A spraying drone stands on four splayed legs, and each must survive a bad landing.

Lengths run up the leg's axis from the floor; the leg stands at 40 degrees to the floor.
- Upper end: held in a socket with a 20.1 mm bore, from 447 to 492 mm. An M4 bolt crosses it at 470 mm, level.
- Lower end: a rubber foot with a 19 mm bore is pushed on; its bore ends 25 mm from the floor.
- Slit clamps with a 20.1 mm bore grip it at up to three places between 259 and 421 mm, and carry rails and spray gear. They need a smooth, unbroken surface.
- Load: 275 N straight up at the floor.
- Mud, water and pesticide.
- Mass counts, as the machine flies.
- 400 a year.

All the neighbours want a plain 20 mm round, so the leg is a tube and the only questions are wall and alloy.

The upward load acts 447 x cos 40° = 342 mm from the socket's mouth, which makes 94 N·m. With a 1.5 mm wall the section has 375 mm³, so the tube sees 250 MPa. Ordinary 6061-T6 yields at about 240 MPa and would stay bent. 7075-T6 yields at roughly twice the stress, so I take that. A 1 mm wall would go to about 350 MPa and would be easier for the clamps to crush.

The tube is 467 mm long and weighs about 115 g. Its single cross hole, 4.5 mm, lies 22 mm from the upper end, well inside the socket, so the most bent section at the mouth is whole.

It is sawn from drawn tube, drilled once and then anodised black, as bare 7075 corrodes sooner than 6061 in mud and pesticide.

The model, in build123d:

```python
"""Leg. Z runs up its axis from the tube's lower end, which is 25 mm from the floor; the LEG_FOOT, LEG_TOP and LEG_BOLT lengths are from the floor."""

from build123d import *

CLEAR = {3: 3.4, 4: 4.5, 5: 5.5, 6: 6.6}  # ISO 273 medium
LEG_D = 20
LEG_WALL = 1.5
LEG_FOOT = 25
LEG_TOP = 492
LEG_BOLT = 470
UP = (Align.CENTER, Align.CENTER, Align.MIN)


def bush(outside, bore, length):
    with BuildPart() as body:
        Cylinder(outside / 2, length, align=UP)
        Hole(bore / 2)
    return body.part


def facing(origin, way, x=None):
    """The place at origin whose Z points along way."""
    return Plane(origin=origin, z_dir=way, x_dir=x).location if x is not None else Plane(origin=origin, z_dir=way).location


def across(x, y, z, side=1):
    """The place at (x, side * y, z) whose Z points away from the plane y = 0."""
    return facing((x, side * y, z), (0, side, 0), (1, 0, 0))


with BuildPart() as leg:
    add(bush(LEG_D, LEG_D - 2 * LEG_WALL, LEG_TOP - LEG_FOOT))
    with Locations(across(0, 0, LEG_BOLT - LEG_FOOT)):
        Hole(CLEAR[4] / 2)

result = leg.part
```
